A woven copper braid carries the current between the fixed and the rocking half of a spot welder. Each of its ends has to be pressed hard against a flat contact face.

- The braid's end is flat, 24 mm wide and 6 mm thick, and is pressed over 12 mm of its length.
- Two M5 screws, one on each side of the braid, stand 33 mm apart and are tightened to 2 N m.
- The contact faces are 43 and 45 mm wide.
- The part lies in the open housing, in workshop air.
- Two are used in each welder: 8,000 a year.

All this part does is spread two screws' pull over the braid, so it is a plain strip, 46 × 12 × 5 mm, laser-cut from S355 steel, tumbled and zinc plated. It has no bends and no machining.

The holes are 5.5 mm, 33 mm apart, clear of the 24 mm braid on both sides. The corners are rounded to 2 mm.

Each screw at 2 N m pulls about 2 kN. Spread evenly over the braid, that bends the middle by 21 N m, or 420 MPa on a section modulus of 50 mm³, which is above the steel's yield. In practice the bar bows slightly and the load moves out to the braid's edges, only 4.5 mm inside the screws, which relieves it. So 2 N m is the most this bar should get, and the torque has to be held at assembly.

The part in FreeCAD (millimetres):

```python
"""Braid bar."""

import FreeCAD as App
import Part
from FreeCAD import Vector

CLEAR = {4: 4.5, 5: 5.5, 6: 6.6, 10: 10.5, 12: 12.5, 14: 14.5}
BRAID_SCREW_Y = 16.5
STRIP_L = 46
STRIP_W = 12
STRIP_T = 5

hole = CLEAR[5]
thickness = STRIP_T

bar = Part.makeBox(STRIP_W, STRIP_L, thickness, Vector(-STRIP_W / 2, -STRIP_L / 2, 0))
upright = [
    e for e in bar.Edges
    if abs(e.Vertexes[0].Z - e.Vertexes[1].Z) > thickness / 2
]
bar = bar.makeFillet(2, upright)

holes = [
    Part.makeCylinder(hole / 2, thickness + 2, Vector(0, y, -1))
    for y in (-BRAID_SCREW_Y, BRAID_SCREW_Y)
]
result = bar.cut(holes)
Part.show(result)
```
